We need the running surface for the driven wheels of a small indoor robot. The wheel's axle runs 44 mm above the floor.

The ABS rim is given. Its outer band is 79.6 mm in diameter and 12.4 mm wide, with a rib 2 mm wide and 82.4 mm in diameter round its middle. On one side the motor housing stands 12 mm from the wheel's mid-plane.

Each wheel carries about 1.5 N and should grip smooth classroom floors. The motor can push with up to 4 N at the floor. The robot turns on the spot, so the surface is also scrubbed sideways, and pupils will pick at its edges. It must never creep round the rim or come off it. Make 400,000 a year.

Grip on a smooth floor asks for a soft material, and permanence on the rim asks for more than stretch. I mould TPE straight over the finished rim, which stands in the mould as an insert. At 400,000 a year this also saves stretching each tyre on by hand.

The outside is 88 mm, to put the axle at 44 mm. That leaves 4.2 mm of TPE over the band and 2.8 mm over the rib. The rib sits in a matching groove and takes the sideways scrubbing. It is a plain ring, so it can't stop the tyre creeping round; the bond to the rim must do that. The TPE therefore has to be a grade made to bond to ABS. Many common grades bond only to polypropylene.

The tyre is 14 mm wide, so 0.8 mm stands over each edge of the band. There it turns down by 0.7 mm over the band's end. This doesn't put the seam out of reach of fingernails: the lip's own edge faces the hub and stands 0.8 mm proud, and on one side a 3 mm nub reaches 1.5 mm farther in. A nail can catch on both, and only the bond keeps them down, so the first mouldings must be picked at there before the tyre is released. It clears the housing by 5 mm.

The tread is crowned by 0.7 mm and has 2.5 mm shoulders. The wheel runs on its middle, which eases turning on the spot.

CAD program (build123d, mm):

```python
"""Tyre."""

import math
from build123d import *

DRAFT = 0.6
LEAN = math.tan(math.radians(DRAFT))
WHEEL_D, WHEEL_W = 88, 14
TYRE_IN_D, TYRE_CROWN, TYRE_SHOULDER, TYRE_NUB_D = 78, 0.7, 2.5, 3
RIM_IN_D, RIM_D, RIM_W = 75, 79.6, 12.4
RIM_RIB_D, RIM_RIB_W = 82.4, 2
HERE = [(0, 0, 0)]
CUT = Mode.SUBTRACT


def turned(*profile):
    """The solid that a closed line of (radius, z) makes about Z."""
    with BuildPart() as solid:
        with BuildSketch(Plane.XZ):
            with BuildLine():
                Polyline(*profile, close=True)
            make_face()
        revolve(axis=Axis.Z)
    return solid.part


def rod(d, z0, z1, mode=Mode.ADD, places=HERE):
    with Locations(*places), Locations((0, 0, (z0 + z1) / 2)):
        Cylinder(d / 2, abs(z1 - z0), mode=mode)


def rim_band():
    """The band of the rim with the rib that keys the tyre."""
    lean = LEAN * RIM_W / 2
    half = [(RIM_IN_D / 2 + lean, RIM_W / 2), (RIM_D / 2 - lean, RIM_W / 2), (RIM_D / 2, RIM_RIB_W / 2), (RIM_RIB_D / 2, RIM_RIB_W / 2)]
    return turned((RIM_IN_D / 2, 0), *half, *[(r, -z) for r, z in half[::-1]])


r, half = WHEEL_D / 2, WHEEL_W / 2
with BuildPart() as tyre:
    with BuildSketch(Plane.XZ) as section:
        with BuildLine():
            Polyline((r - TYRE_CROWN, half), (TYRE_IN_D / 2, half), (TYRE_IN_D / 2, -half), (r - TYRE_CROWN, -half))
            ThreePointArc((r - TYRE_CROWN, -half), (r, 0), (r - TYRE_CROWN, half))
        make_face()
        fillet(section.vertices().group_by(Axis.X)[-1], TYRE_SHOULDER)
    revolve(axis=Axis.Z)
    rod(TYRE_NUB_D, RIM_W / 2, half, places=[(TYRE_IN_D / 2, 0)])
    add(rim_band(), mode=CUT)

result = tyre.part
```
